A robot's leads roll in a loop inside its cast drum and lean outward as they go. They need a smooth wall between them and the iron. Heights count from the drum's floor, angles anticlockwise from +x about the waist axis.

The wall stands round a 2 mm polypropylene track, outer radius 165.5, that runs from -52° to 250°, and is welded to it. A 3 mm shelf of the same plastic and radius, from -105° to 48°, is welded in with its underside at 196. The drum's inner radius is 171 at its narrowest, and a turning disc passes at 237. Between 250° and 308° the bundle of leads enters from outside, up to 50 high. Greased polyurethane jackets; no load but the leads' own push. Yearly need: 300.

The wall has to be welded to polypropylene, so it is polypropylene too. A strip of 1.5 mm sheet is laser cut flat, about 1.04 m long, and bent hot round a drum. Moulding a hoop this size would need a large tool for 300 pieces.

Its inner radius is 165.5, to fit track and shelf, so the outside is at 167 and 4 mm clear of the iron. At 232 mm high it stays 5 mm below the disc and still backs the leads over nearly the whole height.

The strip goes all the way round, which keeps it circular. Only its lower 64 mm are cut away between the track's ends, as a gate with 14 mm over the leads. The ends stop half a degree apart, about 1.4 mm, for the weld.

The part in build123d (millimetres):

```python
"""Loop wall."""

from build123d import *

Z = Vector(0, 0, 1)
PLAN = Plane.XY  # sketched in x and y, drawn out along +z


def sector(radii, angles, plane=PLAN, rounded=0):
    """A sketch of part of a ring about the plane's origin; its outer corners may be rounded."""
    (inner, outer), (start, end) = radii, angles
    with BuildSketch(plane) as sketch:
        with BuildLine():
            near, far = (CenterArc((0, 0), radius, start, end - start) for radius in (inner, outer))
            Line(near @ 0, far @ 0)
            Line(near @ 1, far @ 1)
        make_face()
        if rounded:
            fillet(sketch.vertices().sort_by_distance((0, 0, 0))[2:], rounded)
    return sketch.sketch.face()


LINER_R = (115, 165.5)
LINER_ANGLES = (-52, 250)
WALL_T, WALL_H, WALL_GATE, WALL_SEAM = 1.5, 232, 64, 0.5  # it is wrapped round liner and shelf; the leads come in under its gate, between the liner's ends

radii, seam = (LINER_R[1], LINER_R[1] + WALL_T), LINER_ANGLES[0] + 360 - WALL_SEAM
with BuildPart() as wall:
    extrude(sector(radii, (LINER_ANGLES[0], seam)), WALL_H, dir=Z)
    extrude(sector(radii, (LINER_ANGLES[1], seam)), WALL_GATE, dir=Z, mode=Mode.SUBTRACT)

result = wall.part
```
